- Covers the rear and underside of a winch on the left thigh, and stops slack cord from leaving its drum.
- Datum: the spool's axis, z from the motor end. Angles run from the thigh side (0) through down (90) to the rear (180).
- Gear case: 94 mm across, up to z = 50. On that face, three M3 screws on an 87 mm circle at 120, 180 and 240 degrees; the face is flat outside 76 mm diameter.
- Drum: z = 64.5 to 93.5, 46 mm across over one layer of 3 mm cord. The cord leaves upward from the thigh side.
- A circuit board, 44 × 36 mm, faces rearward 60 mm behind the axis, centred on z = 22. Its 2.2 mm screws are 36 mm apart along z and 28 mm across, on one diagonal.
- An 11 mm cable loom is tied down at 240 degrees, z = 45. A sensor lead comes out at 180 degrees, z = 0 to 4.
- Two a year, worn indoors.

One printed piece does four jobs here: shield, cord keeper, board carrier and cable anchor. PA12 powder printing builds such a shape without tooling, and the nylon is tough enough for knocks.

The keeper is a 2 mm wall at 23.8 mm radius, 0.8 mm above the wound cord. A 3 mm turn can't pass through that gap. It runs for 280 degrees and is open only from 300 to 20 degrees, where the cord leaves.

The shield has a 48 mm inner radius, 1 mm clear of the gear case. It covers 70 to 205 degrees, the underside and the rear, and closes in a cone onto the keeper.

A 4 mm foot rests on the case's flat rim and takes the three screws. Wells of 6.5 mm let the screws and their key in from the drum's end. The foot runs on to 250 degrees to carry a bridge for the loom's cable tie. Four posts with 1.7 mm pilot holes hold the board on either diagonal, and a notch at the rear passes the sensor lead.

CAD program (CadQuery, mm):

```python
"""Drive guard left."""

import math
import cadquery as cq

CLEAR = {2: 2.4, 2.2: 2.6, 2.9: 3.4, 3: 3.4, 4: 4.5, 5: 5.5, 6: 6.6}  # clearance holes by screw
PILOT = {2.2: 1.7, 2.9: 2.3}  # holes for thread-forming screws in nylon
LOOM_D = 11
TIE_W = 3.6
TIE_BAR = 4
TIE_RISE = 12
DRIVE_PCD = 87
HOUSING_L = 37
GEAR_W = 7
MAIN_BEARING = (15, 28, 7, 19.2)
COVER_Z = HOUSING_L + GEAR_W
COVER_T = 6
COVER_DOME_D = 68
COVER_LIP = 9
CIRCLIP_AT = COVER_LIP + MAIN_BEARING[2]
SPOOL_Z, SPOOL_NOSE, SPOOL_L = COVER_Z + CIRCLIP_AT, 4.5, 33.5
SPOOL_CORE_D = 40
CORD_D = 3
CORD_R = (SPOOL_CORE_D + CORD_D) / 2
KEEPER_GAP, KEEPER_FROM, KEEPER_SPAN = 0.8, 60, 280  # over the wound cord, too narrow for a turn to leave its groove
GUARD_R, GUARD_WALL, GUARD_FROM, GUARD_SPAN, GUARD_FOOT, GUARD_SCREWS = 48, 2, 155, 135, 4, (120, 180, 240)
TERMINAL_AT = (60, 22)
TERMINAL_HOLES = [(x, y) for x, y in ((-18, -14), (18, 14))]


def polar(radius, angle):
    return radius * math.cos(math.radians(angle)), radius * math.sin(math.radians(angle))


def arc_of(profile, start, span):
    """A profile of (radius, z) points, revolved about Z from the start angle."""
    return (
        cq.Workplane("XZ")
        .polyline(profile)
        .close()
        .revolve(span, (0, 0, 0), (0, 1, 0))
        .rotate((0, 0, 0), (0, 0, 1), start)
    )


def blind_holes(places, z, diameter, depth):
    """Cutters for holes upward from the face at z, to the depth of their full diameter."""
    return cq.Workplane("XY", origin=(0, 0, z)).pushPoints(places).circle(diameter / 2).extrude(depth)


def tie_saddle():
    """A bridge for a cable tie. The loom runs along z; x points away from the wall."""
    top = -LOOM_D / 2
    slot = cq.Workplane("XY", origin=(0.2 - TIE_RISE, 0, 0)).box(
        TIE_RISE + top - TIE_BAR - 0.2, TIE_BAR, TIE_W + 1, centered=(False, True, True)
    )
    return (
        cq.Workplane("XY", origin=(-TIE_RISE - 1, 0, 0))
        .box(TIE_RISE + top + 1, TIE_BAR, 14, centered=(False, True, True))
        .cut(slot)
    )


GUARD_Z, GUARD_END = COVER_Z + COVER_T, SPOOL_Z + SPOOL_L


def make_drive_guard_right():
    """Shields the drive's back and underside, keeps slack turns in their groove, and carries the terminal board and the loom's tie."""
    out, keep = GUARD_R + GUARD_WALL, CORD_R + CORD_D / 2 + KEEPER_GAP
    cone, foot, drum = GUARD_END - 8, GUARD_Z + GUARD_FOOT, SPOOL_Z + SPOOL_NOSE
    shield = arc_of(
        [
            (GUARD_R, 1), (out, 1), (out, cone), (keep + 4, GUARD_END), (keep, GUARD_END), (keep, drum), (keep + GUARD_WALL, drum),
            (keep + GUARD_WALL, GUARD_END - 2), (GUARD_R, cone - 1), (GUARD_R, foot), (COVER_DOME_D / 2 + 5, foot),
            (COVER_DOME_D / 2 + 5, GUARD_Z), (GUARD_R, GUARD_Z),
        ],
        GUARD_FROM,
        GUARD_SPAN,
    )
    keeper = arc_of(  # the keeper is open only where the cord leaves
        [
            (keep, drum), (keep + GUARD_WALL, drum), (keep + GUARD_WALL, GUARD_END - 2), (keep + 4, GUARD_END - 2), (keep + 4, GUARD_END),
            (keep, GUARD_END),
        ],
        KEEPER_FROM,
        KEEPER_SPAN,
    )
    tie_foot = arc_of(  # the foot runs on to the loom's tie
        [
            (GUARD_R, HOUSING_L), (out, HOUSING_L), (out, foot), (COVER_DOME_D / 2 + 5, foot), (COVER_DOME_D / 2 + 5, GUARD_Z),
            (GUARD_R, GUARD_Z),
        ],
        GUARD_SCREWS[0] - 10,
        GUARD_FROM - GUARD_SCREWS[0] + 10,
    )
    saddle = tie_saddle().translate((out + TIE_RISE, 0, COVER_Z + 1)).rotate((0, 0, 0), (0, 0, 1), GUARD_SCREWS[0])
    guard = shield.union(keeper).union(tie_foot).union(saddle)

    screws = [polar(DRIVE_PCD / 2, angle) for angle in GUARD_SCREWS]
    guard = guard.cut(blind_holes(screws, GUARD_Z, CLEAR[3], GUARD_FOOT))
    guard = guard.cut(blind_holes(screws, foot, 6.5, GUARD_END - foot))  # way for the screws and their key

    terminal = cq.Workplane("YZ", origin=(-TERMINAL_AT[0], 0, TERMINAL_AT[1])).pushPoints(
        [(side * y, x) for x, y in TERMINAL_HOLES for side in (1, -1)]
    )
    guard = guard.union(terminal.circle(2.8).extrude(TERMINAL_AT[0] - GUARD_R + 2))
    guard = guard.cut(terminal.circle(PILOT[2.2] / 2).extrude(6, combine=False))
    guard = guard.cut(cq.Workplane("XY").circle(GUARD_R).extrude(GUARD_Z))
    return guard.cut(cq.Workplane("XY", origin=(-GUARD_R, 0, 0)).box(8, 6, 8))  # notch for the encoder's lead


result = make_drive_guard_right().mirror("XZ")
```
